A power board carries 22.2 V and up to 87 A, 3 mm above an anodised aluminium plate with openings in it. The battery lies just below those openings. Anodising alone is not to be trusted if a solder joint touches, so put an insulator between.

Datum: aircraft centre, x forward. The board spans x = -85 to -27 and y = ±25. It stands on four 4.2 mm round standoffs at (-80.5, ±19) and (-31.5, ±19). Its battery socket's tails reach 1.5 mm below it at (-73, ±5.5). Two thick links run forward to joints on the next board at (-22.5, ±5). That board's rubber grommets, 6 mm across, sit on the plate at (-15.3, ±15.3). The plate ends at x = -86 and is 50 mm wide there. Two screw heads, 5.7 mm across, stand on it at (-55, ±27). 200 a year.

Polyester film insulates far beyond 22 V, and at 0.5 mm it is stiff enough to span the plate's openings without sagging onto the pack. It also leaves 1 mm of air under the socket's tails: 3 - 1.5 - 0.5.

The piece is 67 x 47 mm. Its long edges, at y = ±23.5, stay clear of the two screw heads, which begin at ±24.15. It starts at the plate's rear edge and runs to x = -19, so that it lies under the link joints at -22.5 as well as under the whole length of the board. It stops there because the grommets begin at -18.3 and must stand on bare plate. Four 4.6 mm holes drop over the standoffs and locate it while its adhesive takes hold. The corners are rounded to 3 mm so that they don't lift. It is cut flat from sheet.

The part in build123d (millimetres):

```python
"""Board insulator."""

from build123d import *

def four(x, y):
    """The corners of a rectangle about the origin."""
    return [(x, y), (-x, y), (-x, -y), (x, -y)]


CLINCH_D = 4.2  # a self-clinching M3 standoff, and its hole
WINDOW_R = 3
BOARD_CORNER = 3
POWER_X = -56
POWER_HOLES = four(24.5, 19)
POWER_SCREWS = [(POWER_X + x, y) for x, y in POWER_HOLES]
INSULATOR_X, INSULATOR_W, INSULATOR_T = (-86, -19), 47, 0.5  # covers the lower plate under every joint of the battery rail


def rounded_polygon(corners):
    """A polygon through (x, y, radius) with each corner rounded."""
    with BuildSketch() as outline:
        with BuildLine():
            Polyline(*[(x, y) for x, y, _ in corners], close=True)
        make_face()
        for x, y, radius in corners:
            if radius:
                fillet(outline.vertices().sort_by_distance((x, y, 0))[0], radius)
    return outline.sketch


def symmetric(half):
    """A rounded polygon from its left half."""
    return rounded_polygon(half + [(x, -y, radius) for x, y, radius in reversed(half)])


def plate_sketch(half, windows=(), holes=(), slots=()):
    """A flat piece: its outline less windows (x, y, length, width), holes (diameter, places) and narrow slots."""
    outline = symmetric(half)
    with BuildSketch() as plan:
        add(outline)
        for radius, openings in ((WINDOW_R, windows), (1.1, slots)):
            for x, y, length, width in openings:
                with Locations((x, y)):
                    RectangleRounded(length, width, radius, mode=Mode.SUBTRACT)
        for diameter, places in holes:
            with Locations(*places):
                Circle(diameter / 2, mode=Mode.SUBTRACT)
    return plan.sketch


def flat(sketch, thickness):
    with BuildPart() as piece:
        extrude(sketch, thickness, dir=(0, 0, 1))
    return piece.part


rear, front = INSULATOR_X
half = [(front, INSULATOR_W / 2, BOARD_CORNER), (rear, INSULATOR_W / 2, BOARD_CORNER)]

result = flat(plate_sketch(half, holes=[(CLINCH_D + 0.4, POWER_SCREWS)]), INSULATOR_T)
```
